Empty 8 mm tape slides down a 3 mm wide chute in the side of a feeder's frame, and supply leads lie in a hollow under it. This cover closes both. Places are (x forward, y up) from the sprocket's axis, depths from the back face, in mm. The chute's centreline comes down through (58, 10) and turns at (58, -43), radius 38, and (-112.3, -50.7), radius 112, toward (-168, -136). From x -111 to -155.5 a rib along its upper side rises to depth 13.5, 1.8 mm from the centreline. Around the hollow, and up to y 10, there is a seat at depth 12.5. Its edge steps along x 80, y -77.5, x -88, y -120, x -102.5 and y -132. The connector at x -101 to -83.5, below y -122, stays open. M2.5 threads lie at (-110, -127), (-65.5, -80.5) and (64, -80.5), in faces also at depth 12.5. The table top (x > -82.5) is at y -84; the body ends at depth 15. Only tape and hands touch it. 4,000 a year.

The seat leaves 2.5 mm for the cover and its screw heads, so thickness comes first. In 1 mm sheet the front lies at depth 13.5, and M2.5 button heads 1.4 mm high end at 14.9. Sheet of 1.5 mm would put them at 15.4, outside the body.

Everything the cover touches lies on one level. It can stay flat and be laser-cut from 5052 aluminium, with no tool of its own. It is then painted.

The upper edge follows the chute 1.6 mm beyond its centreline, so the tape cannot leave sideways. From there the sheet runs down over the hollow to the outer edge of the seat. Round the connector it is cut away, 1.5 mm clear behind and 2 mm above.

Two of the threads lie below the seat's edge. Ears 6 mm wide reach down to them and end 0.5 mm above the table. The rear screw goes through the sheet itself. All three holes are 2.7 mm.

The model, in CadQuery:

```python
"""Lower cover. x and y are the brief's; z = 0 is the sheet's back, on the seat at depth 12.5."""

from math import atan2, cos, degrees, radians, sin
import cadquery as cq


def polar(r, angle, about=(0, 0)):
    return about[0] + r * cos(radians(angle)), about[1] + r * sin(radians(angle))


def heading(a, b):
    return degrees(atan2(b[1] - a[1], b[0] - a[0]))


def beside(line, gap):
    """The line that runs gap to the left of this one."""
    out = []
    for k, p in enumerate(line):
        come, go = heading(line[k - 1], p), heading(p, line[(k + 1) % len(line)])
        if k in (0, len(line) - 1):
            come = go = come if k else go
        turn = (go - come + 180) % 360 - 180
        r = max(p[2] - (gap if turn > 0 else -gap), 0.6) if turn and len(p) > 2 and p[2] else 0
        out.append((*polar(gap / cos(radians(turn / 2)), come + turn / 2 + 90, p), r))
    return out


END_PLAY = 0.1
CLEAR = {1.6: 1.8, 2: 2.2, 2.5: 2.7, 3: 3.2, 4: 4.3}
CHANNEL = 3  # clear height for the tape and its pockets
ROOF = 36.2  # underside of the tape guide
BED = ROOF - CHANNEL
CHUTE = [(20, BED + CHANNEL / 2), (58, BED + CHANNEL / 2, 24), (58, -43, 38), (-112.3, -50.7, 112), (-168, -136)]  # empty tape
LOWER_COVER_T = 1
KEEL = -132.5
LOWER_COVER_TOP = 10
LOWER_EDGE = [(-102.5, KEEL + 0.5, 1), (-102.5, -120, 1), (-88, -120, 1), (-88, -77.5, 1), (80, -77.5, 2)]


def under_chute(side, top):
    """From the level top down to the keel, so far outside the chute's middle line, and back along the lower edge."""
    line, way = beside(CHUTE, side), heading(*CHUTE[-2:])
    heel = polar((line[-2][1] - LOWER_EDGE[0][1]) / -sin(radians(way)), way, line[-2])
    return [(line[1][0], top, 1), *line[2:4], (*heel, 1), *LOWER_EDGE]


LOWER_COVER = [*under_chute(-CHANNEL / 2 - END_PLAY, LOWER_COVER_TOP), (80, 0, 20), (76, LOWER_COVER_TOP, 4)]
LOWER_COVER_SCREWS, LOWER_EAR_R = [(-110, -127), (-65.5, -80.5), (64, -80.5)], 3

cover = cq.Workplane("XY").polyline([(x, y) for x, y, r in LOWER_COVER]).close().extrude(LOWER_COVER_T)
for x, y, r in LOWER_COVER:
    corner = cq.selectors.NearestToPointSelector((x, y, LOWER_COVER_T / 2))
    cover = cover.edges("|Z").edges(corner).fillet(r)

for x, v in LOWER_COVER_SCREWS[1:]:
    ear = (
        cq.Workplane("XY")
        .center(x, v + LOWER_EAR_R)
        .rect(2 * LOWER_EAR_R, 4 * LOWER_EAR_R)
        .extrude(LOWER_COVER_T)
        .edges("|Z")
        .fillet(LOWER_EAR_R - 0.2)
    )
    cover = cover.union(ear)

screw_holes = cq.Workplane("XY").pushPoints(LOWER_COVER_SCREWS).circle(CLEAR[2.5] / 2).extrude(LOWER_COVER_T)

result = cover.cut(screw_holes)
```
